A pair of these joins a towing bar and a suspension pivot to the rear of a tracked machine's hull. Design one; the pair stands 140 mm apart between centres.

Datum: the corner where the hull's upright rear wall meets the underside of its floor plate. Sizes run backward and down from it.

1. The floor's underside runs 89 mm back. The wall is flat for 160 mm down.
2. Towing bar, 12 × 26 mm, ends against the inner side: rear face 110 mm back, top level with the floor's underside.
3. Pivot plate, 12 mm thick, ends against the inner side from 25 to 37 mm back, 0 to 106 mm down.
4. A rocking beam fills the room from 41 to 92 mm back, and rises to 28 mm below the floor.
5. The pair takes a 4.2 kN pull to the rear, up to 70 mm below the bar's middle, and 4.2 kN up or down at the pivot plate.
6. 300 a year.

The beam leaves an L-shaped space: a narrow strip under the floor and a deeper one against the wall. The lug fills it as a flat 10 mm plate of S355, laser-cut and welded to wall, floor, bar and pivot plate.

The arm under the floor is 26 mm deep. This is the bar's own height and stays 2 mm clear of the beam at full tilt. It carries half the pull: 2.1 kN × 70 mm = 147 N m on a section of 10 × 26 mm gives 130 MPa, and the direct pull adds 8. S355 bears that even without help from the floor.

Against the wall the leg is 39 mm wide, so it overlaps the pivot plate by 2 mm and clears the beam by 2. In the corner between arm and leg, a 5 mm radius would leave the beam's edge less than 1 mm at full tilt. The radius there is therefore 2 mm, which keeps the 2 mm there too. Even if so tight a corner doubles the arm's 138 MPa, S355 bears it. From 110 mm down it tapers to the wall, where its foot ends at 158 mm. That gives a 150 mm weld for the pivot's load.

The upper corner is cut off by 8 mm, to clear the weld between wall and floor.

CAD program (build123d, mm):

```python
"""Hitch lug. x runs across the hull from the plate's middle, y forward and z up; the brief's datum corner lies at y = 58, z = 300."""

from functools import cache
from math import acos, sin, tan
from build123d import *

POST = 10
STEP_Z = 300
POCKET_Y = 58
POCKET_Z = 132
HITCH_NECK_Z = 274
HITCH_Y = -52
PIVOT_PLATE_Y = 21
X = (1, 0, 0)
Z = (0, 0, 1)


def outline(*corners, mode=Mode.ADD):
    """A face through corners (u, v), or (u, v, radius) where they are round."""
    p, ends, edges = [Vector(*c[:2]) for c in corners], [], []
    for k, corner in enumerate(corners):
        r = corner[2] if len(corner) > 2 else 0
        back, on = (p[k - 1] - p[k]).normalized(), (p[(k + 1) % len(p)] - p[k]).normalized()
        half = acos(max(-1, min(1, back.dot(on)))) / 2
        ends.append((p[k] + back * (r / tan(half)), p[k] + on * (r / tan(half))))
        if r:
            edges.append(Edge.make_three_point_arc(ends[k][0], p[k] + (back + on).normalized() * (r / sin(half) - r), ends[k][1]))
    edges += [Edge.make_line(a[1], b[0]) for a, b in zip(ends, ends[1:] + ends[:1]) if (a[1] - b[0]).length > 1e-6]
    face = Face(Wire.combine(edges)[0])
    return BaseSketchObject(face if face.normal_at().Z > 0 else -face, mode=mode)


def at(point, way=Z, x=None):
    """A place whose z axis points the given way."""
    return Location(Plane(point, x_dir=x, z_dir=way))


@cache
def make_hitch_lug():
    with BuildPart() as lug:
        with BuildSketch(Plane.YZ):
            outline((POCKET_Y, POCKET_Z + 10), (POCKET_Y, STEP_Z - 8), (POCKET_Y - 8, STEP_Z), (HITCH_Y - 4, STEP_Z, 6), (HITCH_Y - 4, HITCH_NECK_Z, 6), (PIVOT_PLATE_Y - 2, HITCH_NECK_Z, 2), (PIVOT_PLATE_Y - 2, 190, 10))  # the 2 mm corner clears the tilted beam's edge
        extrude(amount=POST / 2, both=True)
    return lug.part


def on(base, points, z=0, way=Z):
    """Places on a parent's plane."""
    return [base * at((*p, z), way, X) for p in points]


result = make_hitch_lug()
```
